A spring of up to 320 N pushes on the rubber diaphragm of an air pressure regulator. This part lies between them, spreads the force and clamps the diaphragm's middle. Heights count upward from its contact with the diaphragm.

- Diaphragm: nitrile on fabric. A moulded fold starts 9.2 mm from the axis and must move freely.
- Below the diaphragm lies a brass seat with a 14 mm flange. Its 5.04 mm shank rises from a step at height 0 to 4 mm, with the last 0.5 mm tapered. This part is pressed onto it down to the step, without any other fastening.
- Spring: 14.5 mm outside, 9.5 mm bore. It must stay centred, and its end may stand at most 2 mm up.
- The assembly moves 1.3 mm along the axis.
- Shop air, at times damp.
- Make 4,000 a year.

The part has to seat a spring, hold a press fit and lie flat on rubber, all about one axis. I turn it from brass, which damp air does not rust.

The disc is 18 mm across. That supports the whole 14.5 mm spring and ends 0.2 mm before the diaphragm's fold. It is 1.5 mm thick, and its lower edge is rounded to 0.5 mm so that it does not cut the rubber.

A 9 mm hub rises from the disc to a height of 4 mm. It enters the spring's 9.5 mm bore by 2.5 mm and centres it, with a chamfer to lead it in. The hub also lengthens the hole: the press fit gets 3.5 mm of the shank instead of the disc's 1.5 mm. The hole is reamed to 5.00 mm, which gives 0.04 mm of interference. Hub and hole are cut from the same side in one chucking, so the spring pushes in line with the shank.

CAD program (build123d, mm):

```python
"""Diaphragm plate."""

from build123d import *

PLATE_T = 1.5
PLATE_H = 4
RELIEF_SHANK = 5
SPRING_GUIDE = 9


def outline(points, plane=Plane.XY):
    """A closed outline; a corner (u, v, r) is rounded to r."""
    with BuildSketch(plane) as sketch:
        Polygon(*[p[:2] for p in points], align=None)
        for u, v, r in (p for p in points if len(p) == 3):
            fillet(sketch.vertices().sort_by_distance((u, v, 0))[0], r)
    return sketch.sketch


def turned(points, mode=Mode.ADD):
    """Revolves a half section of (radius, z) about z."""
    revolve(outline(points, Plane.XZ), Axis.Z, mode=mode)


r, guide = RELIEF_SHANK / 2, SPRING_GUIDE / 2
with BuildPart() as part:
    turned([(r, 0), (9, 0, 0.5), (9, PLATE_T), (guide, PLATE_T), (guide, PLATE_H - 0.5), (guide - 0.5, PLATE_H), (r, PLATE_H)])

result = part.part
```
